- Purpose: the fixed half of a strain relief inside a robot's base. It keeps tugs on fourteen leads away from their connectors.
- Datum: the midpoint between two M6 threads in the base, 270 mm apart on a level line in an upright face. Between them the face is open for 240 mm.
- The leads pass level through that opening, square to the face. Their middle lies 4 mm to the right of the datum and 17.5 mm above it.
- They run in a round rubber insert, 52 mm across and 20 mm long, which must be squeezed to 50 mm.
- A clamp closes over the insert from above, with its joint at the insert's middle. Its two M5 screws stand 34 mm either side of that middle.
- The chamber is 316 mm wide. Its floor is 44.5 mm below the datum.
- Dry, closed space; 400 a year.

A bar across the opening is the shortest way from the insert to the two threads. I make it 290 mm long, which leaves 10 mm beyond each M6 screw and fits the chamber.

Its top face lies at the middle of the leads, so the bar holds exactly half of a 50 mm hole. When the clamp meets that face, the rubber is squeezed by 1 mm all round, however hard the screws are pulled.

The bar is 35 mm high, so 10 mm remain under the groove, and 20 mm thick, the length of the insert. The M5 threads are 12 mm deep and start 6.5 mm clear of the groove's edge.

Drawn 6061-T6 flat bar needs little more than sawing and drilling. The groove is milled straight into the 35 mm bar as an open half round, with the cutter running out past the top face, which keeps it round up to the joint. A full hole would need a bar over 60 mm high.

The part in CadQuery (millimetres):

```python
"""Cable bar. The origin lies in its top face, 17.5 mm above the brief's datum and 10 mm in front of the threaded face; x points right, y into that face, z up."""

import math
import cadquery as cq

PITCH = {3: 0.5, 4: 0.7, 5: 0.8, 6: 1, 8: 1.25, 10: 1.5, 12: 1.75}
TAP_DRILL = {3: 2.5, 4: 3.3, 5: 4.2, 6: 5, 8: 6.8, 10: 8.5, 12: 10.2}
CLEAR = {3: 3.4, 4: 4.5, 5: 5.5, 6: 6.6, 8: 9, 10: 11, 12: 13.5}
POINT = 140  # carbide drills


def tapped_hole(d, depth):
    """A tapped hole down from the origin, with its pilot drill's run-out and point."""
    r, core = d / 2, TAP_DRILL[d] / 2
    deep = depth + 3 * PITCH[d]
    tip = deep + core / math.tan(math.radians(POINT / 2))
    return (
        cq.Workplane("XZ")
        .polyline([(0, 0), (r, 0), (r, -depth), (core, -depth), (core, -deep), (0, -tip)])
        .close()
        .revolve(360, (0, 0), (0, 1))
    )


BAR_SCREWS = (-135, 135)
BAR_SIZE = (290, 20, 35)
TRUNK_X, TRUNK_GROOVE = 4, 50
CLAMP_SCREWS = (TRUNK_X - 34, TRUNK_X + 34)

bar = cq.Workplane("XY").box(*BAR_SIZE, centered=(True, True, False)).translate((0, 0, -BAR_SIZE[2]))

groove = cq.Workplane("XZ").center(TRUNK_X, 0).circle(TRUNK_GROOVE / 2).extrude(BAR_SIZE[1], both=True)
bar = bar.cut(groove)

bar_holes = (
    cq.Workplane("XZ")
    .pushPoints([(x, -BAR_SIZE[2] / 2) for x in BAR_SCREWS])
    .circle(CLEAR[6] / 2)
    .extrude(BAR_SIZE[1], both=True)
)
bar = bar.cut(bar_holes)

bar_thread = tapped_hole(5, 12)
for x in CLAMP_SCREWS:
    bar = bar.cut(bar_thread.translate((x, 0, 0)))

result = bar
```
